- Shows a line crew whether a pole-mounted breaker is open or closed, together with a pointer that turns in front of it.
- Datum: the pointer's axis on the box's rear wall, seen from behind.
- The pointer's tip is 52 mm from the axis. It stands 21° left of upright when closed and 21° right when open. Its back runs 7.3 mm off the wall.
- Free wall: from 16 mm above the axis, where the spindle's bush ends, to 104 mm above it; 79 mm to the left, up to a cable gland, and 70 mm to the right, up to a nameplate.
- The wall is 3 mm stainless sheet and must stay tight to IP54.
- No load. It must stay readable in sun, rain and damp for the breaker's whole life.
- 600 a year.

Paint or a sticker on the surface would have to last as long as the breaker, so the marks are engraved in the metal. The plate is 1 mm stainless 304, engraved and cut on the same laser. It is spot-welded to the wall, which needs no holes and so stays tight.

Two lines, 21° either side of upright, match the pointer's two rest positions. Each starts 52 mm from the pointer's axis, just where the tip ends, and runs 20 mm outward, so the pointer does not hide the mark that it shows when seen square on. From 45° below, the tip seems 8 mm higher and still leaves over half the line in sight. The inner ends are 34 mm apart, which keeps the two positions easy to tell apart. The lines are 4 mm wide and 0.3 mm deep, leaving 0.7 mm of metal below.

The two lines are alike, and by themselves would not say which one means open. So an I is engraved above the left one for closed and an O above the right one for open, both 25 mm high with 4 mm strokes; the plate has 31 mm of room there. At 6 m the eye resolves about 1.7 mm, so lines 0.3 mm wide would be lost from the ground. At 4 mm they show, and so do the level strokes of the O, which look 2.8 mm thick from 45° below.

Lines and letters are filled with black enamel, for the eye resolves so little only where dark stands on light, and a bare groove hardly shows in bare metal. Sunk 0.3 mm deep, the enamel is sheltered from wear, though not from the sun. Should it fade within the breaker's life, the grooves are still there and can be filled again. It goes in after the plate is welded on, for the heat would burn it. The pointer is bare stainless too and would be just as hard to see, so its designer is asked to coat its front black, all but the 18 mm circle under its screw's washer. The back stays bare, for it is clamped on the spindle's shoulder. It comes off by that one screw, should the coat ever need renewing.

The plate measures 120 x 60 mm with 3 mm corners, and its centre lies 69 mm above the pointer's axis. That keeps it clear of bush, gland and nameplate. The pointer passes 6.3 mm in front of it.

The model, in CadQuery:

```python
"""Position dial. Marks for open and closed.

The origin is the middle of the plate's back, 69 mm above the pointer's axis; seen from behind the box, x points right and y up.
"""

from math import asin, atan2, cos, degrees, radians, sin
import cadquery as cq


def polar(radius, angle, centre=(0, 0)):
    return (centre[0] + radius * cos(radians(angle)), centre[1] + radius * sin(radians(angle)))


def heading(start, end):
    return degrees(atan2(end[1] - start[1], end[0] - start[0]))


PLATE_T = 1
POSITION_DIAL, POSITION_DIAL_Z = (120, 60), 168
GAP, WIPE = 13, 3
PIVOT_OFFSET = 40
PIVOT_Z = 145
LEVER_ARM = 100
HALF_SWING = degrees(asin((GAP + WIPE) / 2 / PIVOT_OFFSET))
BAR_PIN = polar(LEVER_ARM, -90 - HALF_SWING)  # the drive bar's pin, from the pivot of its lever inside the breaker
BAR_Z = PIVOT_Z + BAR_PIN[1]
POSITION_AT = (-200, 99)
FORK_PIN = (POSITION_AT[0] + BAR_PIN[0], BAR_Z)
FORK_ANGLE = heading(POSITION_AT, FORK_PIN)
POINTER_L = 52
MARK_L, MARK_W, MARK_DEEP = 20, 4, 0.3  # black enamel fills lines and letters
LETTER_H, LETTER_Y = 25, 14.5  # height, and the middle's place above the origin

piece = (
    cq.Workplane("XY")
    .box(*POSITION_DIAL, PLATE_T, centered=(True, True, False))
    .edges("|Z")
    .fillet(3)
)

for angle in (-FORK_ANGLE, 180 + FORK_ANGLE):
    mark = (
        cq.Workplane("XY", origin=(0, POSITION_AT[1] - POSITION_DIAL_Z, PLATE_T))
        .transformed(rotate=(0, 0, angle))
        .center(POINTER_L + MARK_L / 2, 0)
        .rect(MARK_L, MARK_W)
        .extrude(-MARK_DEEP)
    )
    piece = piece.cut(mark)

# An I for closed and an O for open, over the outer ends of the lines
letter_x = polar(POINTER_L + MARK_L, 180 + FORK_ANGLE)[0]
letter_i = (
    cq.Workplane("XY", origin=(-letter_x, LETTER_Y, PLATE_T))
    .rect(MARK_W, LETTER_H)
    .extrude(-MARK_DEEP)
)
letter_o = (
    cq.Workplane("XY", origin=(letter_x, LETTER_Y, PLATE_T))
    .circle(LETTER_H / 2)
    .circle(LETTER_H / 2 - MARK_W)
    .extrude(-MARK_DEEP)
)
piece = piece.cut(letter_i).cut(letter_o)

result = piece
```
